This part joins a soft tyre to a plastic axle on a toy robot that weighs about 105 g.

The tyre is 14 mm wide. Its two beads have a free bore of 26.8 mm and need about 2 % of stretch to hold. Outside them, its lips close on flanges 30.2 mm across and 1.3 mm wide. The axle is a cross, 4.78 mm over the arms and 1.84 mm thick. It reaches 11.9 mm outward from the wheel's inner face, where a bush 7.2 mm across stops the wheel.

A jammed drive puts up to 22 N mm through the axle. Pupils push the wheel on by hand and change tyres. Nothing may stand out beyond the tyre's width. Seen from outside it should look like a truck's wheel, with a dish and bolts. 40,000 a year.

The tyre fixes the outside: a 27.4 mm seat, which stretches the beads by 2.2 %, between two 30.2 mm flanges, 14 mm wide overall. That bed is an undercut, so the mould has two splits for it while its halves form the two faces.

ABS is stiff enough for this load and moulds the detail. The barrel is 1.6 mm thick under the seat and the dish 1.4 mm. Behind the dish, six ribs 1.0 mm wide tie hub and barrel together.

The hub is 7.2 mm across, like the bush, and ends flush with the inner face. Its cross hole is 9.8 mm long but grips only on a 2 mm land, so that a child can push it on. The arms carry the torque by their shape. The axle's end comes out in a 7 mm recess in the nave and stays inside the 14 mm width. Ten 1.1 mm dimples in the nave make the bolts.

CAD program (build123d, mm):

```python
"""Rim. The dished face looks toward +z, outward. z = 0 is the middle of the width; the inner face lies on z = -7."""

from math import copysign, radians, tan
from build123d import *

DRAFT = 0.5                                 # degrees, in the cross hole; the ribs have twice as much
GRIP, LEAD_IN = 2.0, 0.3                    # the land in a cross hole, and the chamfer at its mouth
CROSS_D, CROSS_ARM = 4.76, 1.86             # the cross hole grips only the tips of its arms, and slides at 10 to 25 N
HUB_D = 7.2
WHEEL_W = 14.0
RIM_D, RIM_SEAT_D, RIM_MOUTH_D, RIM_BORE, RIM_FLANGE, RIM_WEB = 30.2, 27.4, 26.2, 24.2, 1.3, 1.4
RIM_DISH, RIM_DISH_D, RIM_GUTTER = 1.5, 17.0, 2.5   # height and inner edge of the dish; depth of the gutter round the nave
NAVE_D, NAVE_TOP, NAVE_RECESS_D, NAVE_RECESS = 11.8, 4.3, 7.0, 1.5
BOLTS, BOLT_PCD, BOLT_D, SPOKES, SPOKE_W, SPOKE_DEPTH = 10, 9.4, 1.1, 6, 1.0, 4.5   # the ribs behind the dish
DOWN = (Align.CENTER, Align.CENTER, Align.MAX)
SLOPE = tan(radians(DRAFT))


def section(points, plane=Plane.XZ):
    """A closed outline, by default (radius, height) for revolving about z."""
    with BuildSketch(plane) as outline:
        with BuildLine():
            Polyline(*points, close=True)
        make_face()
    return outline.sketch


def cross(d=CROSS_D, arm=CROSS_ARM, z=0, turn=0):
    """Section of a cross axle or its hole."""
    with BuildSketch(Plane.XY.offset(z)) as outline:
        Rectangle(d + 1, arm, rotation=turn)
        Rectangle(arm, d + 1, rotation=turn)
        Circle(d / 2, mode=Mode.INTERSECT)
    return outline.sketch


def cross_hole(land, *mouths, turn=0):
    """A cross hole along z. It grips on a short land about z = land, and is drafted from there to a lead-in at each mouth."""
    levels = [(land - GRIP / 2, 0), (land + GRIP / 2, 0)]
    for mouth in mouths:
        more = 2 * SLOPE * (abs(mouth - land) - GRIP / 2 - LEAD_IN)
        levels += [(mouth - copysign(LEAD_IN, mouth - land), more), (mouth, more + 2 * LEAD_IN)]
    sections = [cross(CROSS_D + more, CROSS_ARM + more, z, turn) for z, more in sorted(levels)]
    with BuildPart() as part:
        loft(sections, ruled=True)
    return part.part


w, r, seat, bore, mouth = WHEEL_W / 2, RIM_D / 2, RIM_SEAT_D / 2, RIM_BORE / 2, RIM_MOUTH_D / 2
dish, nave, hub, floor = RIM_DISH_D / 2, NAVE_D / 2, HUB_D / 2, RIM_DISH - RIM_GUTTER
face = [(0, NAVE_TOP - NAVE_RECESS), (NAVE_RECESS_D / 2, NAVE_TOP - NAVE_RECESS), (NAVE_RECESS_D / 2, NAVE_TOP), (nave, NAVE_TOP),
        (nave + 0.1, floor), (dish - 0.3, floor), (dish, RIM_DISH - 0.5), (bore - 0.1, RIM_DISH), (bore, w - 1.2), (mouth, w), (r, w)]
bed = [(r, w - RIM_FLANGE), (seat, w - RIM_FLANGE - 0.1), (seat, RIM_FLANGE + 0.1 - w), (r, RIM_FLANGE - w), (r, -w), (0, -w)]
with BuildPart() as back:       # the hollow behind the dish, less its ribs
    revolve(section([(mouth, -w), (bore, 1.2 - w), (bore - 0.1, RIM_DISH - RIM_WEB), (dish + 1.3, RIM_DISH - RIM_WEB - 0.4),
                     (dish + 1.0, floor - RIM_WEB), (nave - 1.1, floor - RIM_WEB), (nave - 1.2, RIM_DISH), (hub + 0.15, RIM_DISH), (hub, -w)]), Axis.Z)
    with BuildSketch(Plane.XY.offset(-SPOKE_DEPTH)) as rib:
        Rectangle(RIM_D, SPOKE_W)
    spoke = extrude(rib.sketch, amount=w, taper=-2 * DRAFT, mode=Mode.PRIVATE)
    with PolarLocations(0, SPOKES // 2, angular_range=180):
        add(spoke, mode=Mode.SUBTRACT)
with BuildPart() as part:
    revolve(section(face + bed), Axis.Z)
    add(back.part, mode=Mode.SUBTRACT)
    with Locations((0, 0, NAVE_TOP)), PolarLocations(BOLT_PCD / 2, BOLTS):
        Cylinder(BOLT_D / 2, 1.0, align=DOWN, mode=Mode.SUBTRACT)
    add(cross_hole(0, -w, NAVE_TOP - NAVE_RECESS), mode=Mode.SUBTRACT)

result = part.part
```
